Wherever welding wire passes between its flexible liner and a set of rollers, we need a guide that holds the liner's end and steers the wire. There are three such places in a head, so 150 pieces a year.

The guide sits in a reamed hole, 12 mm across and 14 mm long, and a screw from the side locks it. On the outside it takes the liner's M10 ferrule, screwed in 14 mm. On the inside, the nearest roller is 21 mm across, with its axis 16 mm beyond the hole's end and 11 mm beside the wire's line. A new wire end should be led as close to that roller as possible.

Wire is 3 or 4 mm thick, copper-coated, and runs at up to 4 m/min. The guide must not scratch it. Outside the hole there is free length of 70 mm and 20 mm across.

Brass slides well against coppered steel wire and turns quickly, so the guide is one turned piece, nickel-plated.

The wire's way is 5.5 mm, which lets 4 mm wire pass with 1.5 mm to spare and still keeps 3 mm wire close to its line. The shank, 11.95 mm, slips into the reamed hole. An 18 mm shoulder sets its depth, and 3.2 mm of wall stands up to the locking screw.

Beyond the hole a snout leads the wire 8 mm further and tapers to 8 mm. Its corner then stays 10.6 mm from the roller's axis, just outside the roller's 10.5 mm radius. A longer or thicker snout would touch.

The outer end is 56 mm long and tapers to 13 mm. Its M10 thread is 14 mm deep, with 1.5 mm of wall round it. The piece is drilled from both ends, since it is 78 mm long.

Sharp edges at the snout's mouth and below the thread would scratch the wire, so both edges of the wire's way are rounded to a radius of 1 mm and polished, ahead of the plating. The mouth then opens to 7.5 mm, inside the snout's 8 mm.

The model, in build123d:

```python
"""Wire nozzle."""

from functools import cache
from build123d import *

RUNNING = 0.05
DRILL_POINT = 0.3  # height of a 118 degree point, in diameters
PITCH = {3: 0.5, 4: 0.7, 5: 0.8, 6: 1, 8: 1.25, 10: 1.5, 12: 1.75}
TAP_DRILL = {3: 2.5, 4: 3.3, 5: 4.2, 6: 5, 8: 6.8, 10: 8.5, 12: 10.2}
NOZZLE_SHANK_D = 12
NOZZLE_BLOCK = 14
NOZZLE_SNOUT = 8
NOZZLE_D, NOZZLE_END_D, NOZZLE_L, WIRE_WAY = 18, 13, 56, 5.5
WAY_EDGE_R = 1  # polished before plating, so that the edges don't scratch the wire
LINER_D, LINER_SEAT = 10, 14  # the liners end in M10 ferrules
Z = Vector(0, 0, 1)


def facing(way, *points):
    """Places on a face that looks along way."""
    return Locations(*[Plane(origin=point, z_dir=way) for point in points])


def turned(points):
    """A half section of (radius, z) points, revolved about Z."""
    with BuildPart() as part:
        with BuildSketch(Plane.XZ):
            Polygon(*points, align=None)
        revolve(axis=Axis.Z)
    return part.part


def bore(*sizes, lead=0, point=False):
    """A hole of (diameter, depth) steps below the face."""
    points, top = [(0, 0)], 0
    for d, depth in sizes:
        points += [(d / 2 + lead, 0), (d / 2, -lead)] if lead and not top else [(d / 2, -top)]
        points.append((d / 2, -depth))
        top = depth
    add(turned(points + [(0, -top - point * DRILL_POINT * d)]), mode=Mode.SUBTRACT)


def tapped(size, depth, through=False):
    if through:
        bore((size, depth))
    else:
        bore((size, depth), (TAP_DRILL[size], depth + 3 * PITCH[size]), point=True)


@cache
def make_wire_nozzle():
    """The shoulder bears on z = 0; the liner screws into the cone's end."""
    r, snout = NOZZLE_SHANK_D / 2 - RUNNING / 2, -NOZZLE_BLOCK - NOZZLE_SNOUT
    with BuildPart() as part:
        add(turned([(0, snout), (4, snout), (r, -NOZZLE_BLOCK), (r, 0), (NOZZLE_D / 2, 0), (NOZZLE_D / 2, 10), (NOZZLE_END_D / 2, NOZZLE_L), (0, NOZZLE_L)]))
        with facing(Z, (0, 0, NOZZLE_L)):
            tapped(LINER_D, LINER_SEAT)
            bore((WIRE_WAY, NOZZLE_L - snout))
        # the way's two edges: at the snout's mouth and below the thread
        fillet(part.edges().filter_by(GeomType.CIRCLE).filter_by(lambda edge: abs(edge.radius - WIRE_WAY / 2) < 0.01), WAY_EDGE_R)
    return part.part


result = make_wire_nozzle()
```
